- Wanted: 500 a year, to close the lead channel on the left arm of a camera gimbal and round its rear corner.
- Datum: pitch axis on the arm's outer face; x runs back along the arm.
- The arm is a 38 mm disc with an 18 mm wide strip. At x = 56.6 it turns 90° inward, round an R4 corner, on to a bridge of the same width.
- M2 threads: x = −15.8 and x = 35 on the side; on the bridge, 29.7 mm inward from the outer face.
- Along the bridge, a motor's rim begins 45.7 mm from the outer face.
- Thin leads lie loose beneath. The outside is handled often and should have nothing that catches.
- Outdoors; no working load.

A smooth outside means countersunk screws, and these set the thickness. An M2 head sinks 1.15 mm, so the sheet is 1.5 mm.

One piece, bent once by 90° with an inside radius of 4 mm, covers both faces and leaves no joint at the corner where the leads turn. Its outline follows the arm: a 38 mm disc blended by R8 into the 18 mm strip. On the bridge it ends 45.1 mm from the arm's outer face, 0.6 mm short of the motor's rim.

The blank is laser-cut from 5052-H32, which bends well. The three holes are drilled and countersunk in a jig after bending, so that errors of the bend don't shift the bridge's hole against its thread. Anodising comes last.

Square edges, and sharp corners at the strip's end, would catch on hands and could chafe the leads. So the blank's two corners are cut to R1, and the whole outline is rounded by 0.3 mm, outside and inside. Tumbling does this after drilling, before the cover is anodised. The holes' edges, which the screws fill, only lose their burrs.

The model, in FreeCAD:

```python
"""Idler cover."""

import math

import FreeCAD as App
import Part
from FreeCAD import Vector

M2_CLEAR = 2.2
M2_SINK = 4.5
BRIDGE_Y = 49
BRIDGE_T = 7.6
FORK_H = 18
FORK_R = 4
IDLER_FACE, FORK_T, FORK_COVER_T = -56.7, 8, 1.5
COVER_SCREW_R = 15.8
SIDE_ISLAND = 35
REAR_ISLAND = 35
BELL_D = 38
CORNER_R, EDGE_R = 1, 0.3  # nothing may catch on hands or chafe the leads
BRIDGE_BACK = BRIDGE_Y + BRIDGE_T


def sunk(clear, head, depth):
    """Cutter for a countersunk hole that runs down from z = 0."""
    sink = (head - clear) / 2
    cone = Part.makeCone(clear / 2, head / 2, sink, Vector(0, 0, -sink))
    return cone.fuse(Part.makeCylinder(clear / 2, depth - sink, Vector(0, 0, -depth)))


def keyhole(diameter, width, length, blend):
    """A disc with a tail along x, blended into it."""
    r, w = diameter / 2, width / 2
    centre = Vector(math.sqrt((r + blend) ** 2 - (w + blend) ** 2), w + blend, 0)
    on_disc = centre * (r / (r + blend))
    on_tail = Vector(centre.x, w, 0)
    middle = centre + (on_disc + on_tail - centre * 2).normalize() * blend

    def other(p):
        return Vector(p.x, -p.y, p.z)

    end = Vector(length, w, 0)
    outline = [
        Part.LineSegment(other(end), end),
        Part.LineSegment(end, on_tail),
        Part.Arc(on_tail, middle, on_disc),
        Part.Arc(on_disc, Vector(-r, 0, 0), other(on_disc)),
        Part.Arc(other(on_disc), other(middle), other(on_tail)),
        Part.LineSegment(other(on_tail), other(end)),
    ]
    return Part.Face(Part.Wire([c.toShape() for c in outline]))


SIDE_SCREWS = [(-COVER_SCREW_R, 0), (SIDE_ISLAND, 0)]


def bent_cover(diameter, width, thickness, run, radius, angle, tail):
    """A keyhole of sheet on z = 0 that turns down by angle round the arm's corner at x = run, and goes on for tail."""
    setback = radius * math.tan(math.radians(angle / 2))
    x, w = run - setback, width / 2
    flat = keyhole(diameter, width, x, 8).extrude(Vector(0, 0, thickness))
    section = Part.Face(Part.makePolygon([
        Vector(x, -w, 0), Vector(x, w, 0), Vector(x, w, thickness), Vector(x, -w, thickness), Vector(x, -w, 0),
    ]))
    pivot, axis = Vector(x, 0, -radius), Vector(0, 1, 0)
    bend = section.revolve(pivot, axis, angle)
    way = Vector(math.cos(math.radians(angle)), 0, -math.sin(math.radians(angle)))
    strip = section.rotated(pivot, axis, angle).extrude(way * (tail - setback))
    return flat.multiFuse([bend, strip]).removeSplitter()


IDLER_COVER = (BELL_D, FORK_H, FORK_COVER_T, BRIDGE_BACK, FORK_R, 90, FORK_T - IDLER_FACE - BELL_D / 2 - 0.6)


def fork_cover_screws(side_x):
    """Where the three screws of a fork cover stand on its outside, in the cover's own coordinates."""
    down = abs(side_x) - REAR_ISLAND
    return [App.Placement(Vector(x, y, FORK_COVER_T), App.Rotation()) for x, y in SIDE_SCREWS] + [
        App.Placement(Vector(BRIDGE_BACK + FORK_COVER_T, 0, -down), App.Rotation(Vector(0, 1, 0), 90))
    ]


cover, hole = bent_cover(*IDLER_COVER), sunk(M2_CLEAR, M2_SINK, FORK_COVER_T)

# the corners at the strip's end
bottom = -IDLER_COVER[-1]
corners = [
    e for e in cover.Edges
    if abs(e.CenterOfMass.z - bottom) < 1e-4 and abs(abs(e.CenterOfMass.y) - FORK_H / 2) < 1e-4
]
cover = cover.makeFillet(CORNER_R, corners)

# from the disc's two edges it runs on round the whole outline
rims = [e for e in cover.Edges if isinstance(e.Curve, Part.Circle) and abs(e.Curve.Radius - BELL_D / 2) < 1e-4]
cover = cover.makeFillet(EDGE_R, rims)

holes = [hole.transformed(place.toMatrix()) for place in fork_cover_screws(IDLER_FACE - FORK_T)]
result = cover.cut(holes)
Part.show(result)
```
